This cover closes the drive side of a bicycle gear hub and carries its main seal. It turns with the hub shell, while the driver inside it turns at another speed.

Heights are from the shell's end face. The cover fixes on a steel ring 82.6 mm across and 5 mm high, chamfered at the top, with a groove 0.5 mm deep from 1.05 to 2.55 mm. The driver's rim, 76 mm across, reaches 6.6 mm. The seal is a 40 x 47 x 4 mm lip seal; its lip must run between 7 and 9 mm, on a 40 mm land.

A pressed cap on the driver overhangs the cover. Its skirt is 65.4 mm across outside and ends at 10 mm; its underside is at 12.8 mm from radius 25 to 28 mm, and higher further in. Water must find no straight way past it.

Rain, salt, grease, knocks. 50,000 a year.

The cover must stretch over a ring and shrug off grease and salt, so it is moulded in black PP, with walls near 1.7 mm.

Its skirt bore is 82.5 mm, slightly tight on the ring. A bead standing 0.35 mm proud of that bore drops into the groove. It is low enough to strip off the mould's core without slides.

The floor's inner face is at 7.3 mm, which clears the driver's rim by 0.7 mm. A collar in the middle holds the seal in a 47 mm pocket from 7.3 to 11.3 mm. The seal goes in from inside, against a small lip, so it cannot work outward. The collar ends at 12.3 mm, 0.5 mm under the driver's cap.

A second, low ring rises to 10.5 mm round that cap's skirt, with 0.5 mm of radial gap. The two overlap, so splashes must turn twice before they reach the seal.

The model, in OpenSCAD:

```openscad
// Dust cap.

$fn = 180;

MAIN_SEAL = [20, 23.5];
SEAL_W = 4;
CUP_LIP_R = 41.3;
CUP_LIP_L = 5;
BEAD_Z = 1.8;
BEAD_H = 0.4;
DUST_CAP_OUT = [[43, 0.2], [42.8, 5.8, 1], [39.6, 8.9, 2], [34.8, 9, 0.8], [34.6, 10.5, 0.5], [33.2, 10.5, 0.5], [33.1, 9, 0.5]];
DUST_FLOOR = 7.3;
DUST_COLLAR = [[25, 9, 0.5], [24.9, DUST_FLOOR + SEAL_W + 1, 0.5], [22.3, DUST_FLOOR + SEAL_W + 1], [22.3, DUST_FLOOR + SEAL_W],
               [MAIN_SEAL[1], DUST_FLOOR + SEAL_W, 0.4], [MAIN_SEAL[1], DUST_FLOOR + 1.2], [MAIN_SEAL[1] + 0.3, DUST_FLOOR]];
DUST_CAP_IN = [[39, DUST_FLOOR, 1], [CUP_LIP_R - 0.1, CUP_LIP_L + 0.1, 0.5], [CUP_LIP_R - 0.05, BEAD_Z + 0.6, 0.15],
               [CUP_LIP_R - BEAD_H, BEAD_Z + 0.6], [CUP_LIP_R - BEAD_H, BEAD_Z - 0.2], [CUP_LIP_R + 0.1, 0.2]];
ARC_STEPS = 12;

function point(corner) = [corner[0], corner[1]];
function unit(v) = v / norm(v);

// Points of the arc of radius r that rounds corner p between its neighbours a and b.
function fillet(a, p, b, r) =
    let (
        u = unit(a - p),
        v = unit(b - p),
        half = acos(u * v) / 2,
        centre = p + unit(u + v) * r / sin(half),
        from = p + u * r / tan(half) - centre,
        start = atan2(from[1], from[0]),
        sweep = -sign(cross(u, v)) * (180 - 2 * half)
    )
    [for (i = [0 : ARC_STEPS])
        let (angle = start + sweep * i / ARC_STEPS)
        centre + r * [cos(angle), sin(angle)]];

// A face from corners, each rounded by its own radius.
module outline(corners) {
    n = len(corners);
    polygon([for (i = [0 : n - 1])
        let (corner = corners[i], p = point(corner))
        each len(corner) > 2
            ? fillet(point(corners[(i + n - 1) % n]), p, point(corners[(i + 1) % n]), corner[2])
            : [p]]);
}

profile = concat(DUST_CAP_OUT, DUST_COLLAR, DUST_CAP_IN);

rotate_extrude() outline(profile);
```
